Background: a 3.1 kg power box is pushed up against a busway by hand and turned. This part closes one end of its case and is one of the two places where the installer holds it.

Datum: x = 0 at the case's end, positive outward; y from the cord face; z from the cover's outer face.

- The case's walls end at x = −0.4. The outline is 283 mm in y and 119.5 mm in z. Its label side, at z = 119.5, is dished 14 mm deep between y = 80 and 210, and its contour may be off by 0.8 mm.
- M4 screws hold the case at x = −7.5: through the faces with insides at y = 2.8 and 278, at z = 30.5 and 98.5; and through the cover, inside at z = 2.8, at y = 30 and 253.
- A rail's back lies at z = 84.5, y = 145, with an M4 screw at x = −7.5. The rail is earthed, and this screw earths the part through its thread.
- The busway's underside, at y = 285.6, steadies the box here with up to 810 N.
- Room outward: 15 mm. Quantity: 20,000 a year.

Seven screw points, a curved edge and a hand hold in one piece call for a casting: A380, die-cast, drilled, tapped and powder coated. The threads are plugged for the coating, since the rail's screw earths the cap through bare metal. The plate is 3 mm thick.

Seven lugs stand 13.5 mm in from the plate. Each is 6.5 mm thick, which gives an M4 thread 1.6 diameters, and has a 1 mm lead-in so that the case slides on. They stand on the plate with 1 degree of draft, so no slide is needed.

Along the label side a lip 9.5 mm wide reaches over the case and hides its sawn edge. The 0.8 mm gap under it takes the contour's error. A 4 mm high rim inside backs up the wall.

The plate's edge runs out to y = 285.6, where it meets the busway, and is chamfered so that it slides under. The cord-face lugs pass its load to the case by pressing on the wall.

For the fingers, a ledge follows the dish and stands about 5 mm out of the plate.

CAD program (CadQuery, mm):

```python
"""Right cap. The plate's inner face lies on x = 0, and the case on its -x side."""

from math import atan2, copysign, cos, pi, radians, sin, tan
import cadquery as cq

LENGTH, HEIGHT, DEPTH = 258, 283, 119.5  # along x, y and z
WALL = 2.8
FACE_T = 5
SEAM_Z = 23
KNEE_Z, KNEE_R, SHOULDER_Y, SHOULDER_R, REAR_R = 104.5, 6, 13.5, 29, 12
DISH_Y, DISH_DEEP = 145, 14
DISH_RIM, DISH_FLOOR, DISH_RIM_R, DISH_FLOOR_R = 65, 33, 40, 90  # half widths and blends
COVER_R = 15
SCREW_X, SCREW_Z, COVER_SCREW_Y = 118.5, (30.5, 98.5), (30, HEIGHT - 30)
SCREW_D = 4
CAP_T = 3
CAP_EDGE = 1.5
CAST_DRAFT = 2
CAST_R = 0.5
CAP_PROUD, CAP_LEAD = 2.6, 1  # the caps' edges slide under the busway's face, and steady the case on it
CAP_X = LENGTH / 2 - CAP_T  # the plate's inner face
LIP_W, LIP_T, LIP_GAP, LIP_Z, LIP_R = 9.5, 2.2, 0.8, (109.5, 114), 6
LEDGE = [(76, 0, 0), (108, 6, 40), (178, 6.5, 60), (218, 0, 0)]  # finger ledge along the dish: y, reach, blend
RIM_H, RIM_T, RIM_Y, RIM_GAP = 4, 2.5, 28, 1.5  # lip and rim leave room for the extrusion's tolerance on contour
LUG_W, LUG_T, LUG_H, LUG_R, LUG_LEAD, LUG_DRAFT = 10, 6.5, 13.5, 1.5, 1, 1  # the shell's faces spring onto the lugs
PLAY = 0.15
RAIL_H = 7.5
RAIL_Z = 77
SHELL_PATH = [(0, SEAM_Z, 0), (0, KNEE_Z, KNEE_R), (SHOULDER_Y, DEPTH, SHOULDER_R),
              (DISH_Y - DISH_RIM, DEPTH, DISH_RIM_R), (DISH_Y - DISH_FLOOR, DEPTH - DISH_DEEP, DISH_FLOOR_R),
              (DISH_Y + DISH_FLOOR, DEPTH - DISH_DEEP, DISH_FLOOR_R), (DISH_Y + DISH_RIM, DEPTH, DISH_RIM_R),
              (HEIGHT, DEPTH, REAR_R), (HEIGHT, SEAM_Z, 0)]


def beside(path, off, closed=False):
    """The path that runs parallel on the left, which is the outside of the case."""
    out, n = [], len(path)
    ways = [atan2(b[1] - a[1], b[0] - a[0]) for a, b in zip(path, path[1:] + path[:1])]
    for i, (u, v, r) in enumerate(path):
        before = ways[i - 1] if closed or i else ways[0]
        after = ways[i] if closed or i < n - 1 else before
        turn = round((after - before + pi) % (2 * pi) - pi, 12)
        way, far = before + turn / 2, off / cos(turn / 2)
        out.append((u - far * sin(way), v + far * cos(way), r and turn and r - off * copysign(1, turn)))
    return out


def band(path, left, right):
    return beside(path, left) + beside(path, right)[::-1]


def rounded(corners):
    """For each corner of a closed outline: where its arc starts and ends, and its radius, negative if it turns right."""
    out = []
    for a, (u, v, r), b in zip(corners[-1:] + corners, corners, corners[1:] + corners[:1]):
        before, after = atan2(v - a[1], u - a[0]), atan2(b[1] - v, b[0] - u)
        turn = (after - before + pi) % (2 * pi) - pi
        cut = r * tan(abs(turn) / 2)
        out.append(((u - cut * cos(before), v - cut * sin(before)), (u + cut * cos(after), v + cut * sin(after)), copysign(r, turn)))
    return out


def outline(workplane, corners):
    arcs = rounded(corners)
    sketch = workplane.moveTo(*arcs[-1][1])
    for start, end, r in arcs:
        sketch = sketch.lineTo(*start)
        if r:
            sketch = sketch.radiusArc(end, -r)
    return sketch.close()


def loft(*sections):
    """The ruled solid between outlines across x, each given as its x and its corners."""
    wires = [outline(cq.Workplane("YZ", origin=(x, 0, 0)), corners).val() for x, corners in sections]
    return cq.Workplane(obj=cq.Solid.makeLoft(wires, True))


def slope(depth, angle):
    return depth * tan(radians(angle))


LUGS = ([((y, z), (way, 0)) for y, way in ((WALL, 1), (HEIGHT - FACE_T, -1)) for z in SCREW_Z]
        + [((y, WALL), (0, 1)) for y in COVER_SCREW_Y] + [((DISH_Y, RAIL_Z + RAIL_H), (0, 1))])
drilled = True

top, rear = beside(SHELL_PATH, LIP_GAP + LIP_T), HEIGHT + CAP_PROUD
knee = KNEE_Z + (LIP_GAP + LIP_T) / sin(atan2(SHOULDER_Y, DEPTH - KNEE_Z))
edge = [(0, 0, COVER_R), (0, knee, KNEE_R), *top[2:-2], (rear, *top[-2][1:]), (rear, 0, COVER_R + CAP_PROUD)]
parting, out = CAP_T - CAP_EDGE, LIP_W + CAP_T

# room for shell and cover, under the lip
sections = []
for x in (0, -out):
    inside = beside(SHELL_PATH, LIP_GAP + slope(-x, CAST_DRAFT))
    sections.append((x, [(inside[0][0], -out, 0), *inside[1:-1], (inside[-1][0], -out, 0)]))
recess = loft(*sections).faces(">X").edges().fillet(CAST_R)
for y, z in zip((0, HEIGHT), LIP_Z):  # the lip's rounded ends
    end = outline(cq.Workplane("XZ", origin=(0, y, 0)),
                  [(0, -out, 0), (0, z, 0), (-LIP_W, z + slope(LIP_W, CAST_DRAFT), LIP_R),
                   (-LIP_W, DEPTH + out, 0), (-out, DEPTH + out, 0), (-out, -out, 0)])
    recess = recess.union(end.extrude(2 * out, both=True))

reach = max(h for _, h, _ in LEDGE)
sections = []
for x in (0, reach):
    lean = slope(x, CAST_DRAFT)
    sections.append((parting + x, band(top[2:-1], -lean - PLAY, lean - CAP_T - PLAY)))
ledge = loft(*sections).intersect(
    outline(cq.Workplane("XY"), [(parting + h, y, r) for y, h, r in LEDGE]).extrude(2 * DEPTH))

cap = (
    outline(cq.Workplane("YZ", origin=(parting, 0, 0)), edge)
    .extrude(CAP_EDGE)
    .faces(">X").edges().fillet(CAP_EDGE - 0.3)
)
cap = cap.union(loft(*[(x, beside(edge, -slope(parting - x, CAST_DRAFT), closed=True)) for x in (parting, -LIP_W)]))
cap = cap.cut(recess)
lead = (  # lead-in of the edge that meets the busway
    cq.Workplane("XY")
    .polyline([(-CAP_LEAD, rear - 2 * CAP_LEAD), (CAP_LEAD, rear), (-CAP_LEAD, rear)])
    .close()
    .extrude(LIP_Z[1])
)
cap = cap.cut(lead).union(ledge)

sections = []
for x in (0, RIM_H):  # a rim backs up the shell under the lip
    lean = slope(x, CAST_DRAFT)
    path = [(RIM_Y + lean, DEPTH, 0), *SHELL_PATH[3:-2], (HEIGHT - RIM_Y - lean, DEPTH, 0)]
    sections.append((-x, band(path, -WALL - RIM_GAP - lean, -WALL - RIM_GAP - RIM_T + lean)))
cap = cap.union(loft(*sections))

for (y, z), (dy, dz) in LUGS:
    lug = outline(cq.Workplane(cq.Plane(origin=(0, y, z), xDir=(0, dy, dz), normal=(-1, 0, 0))),
                  [(0, -LUG_W / 2, LUG_R), (LUG_T, -LUG_W / 2, LUG_R),
                   (LUG_T, LUG_W / 2, LUG_R), (0, LUG_W / 2, LUG_R)])
    cap = cap.union(lug.extrude(LUG_H, taper=LUG_DRAFT))
cap = cap.faces("<X").edges().chamfer(LUG_LEAD)

inside = max(cap.faces("|X").filter(lambda f: abs(f.Center().x) < 0.1).vals(), key=lambda f: f.Area())
cap = cap.newObject([e for wire in inside.innerWires() for e in wire.Edges()]).fillet(CAST_R)

if drilled:
    for (y, z), way in LUGS:
        plane = cq.Plane(origin=(SCREW_X - CAP_X, y, z), xDir=(1, 0, 0), normal=(0, *way))
        cap = cap.cut(cq.Workplane(plane).circle(SCREW_D / 2).extrude(LUG_T))

result = cap
```
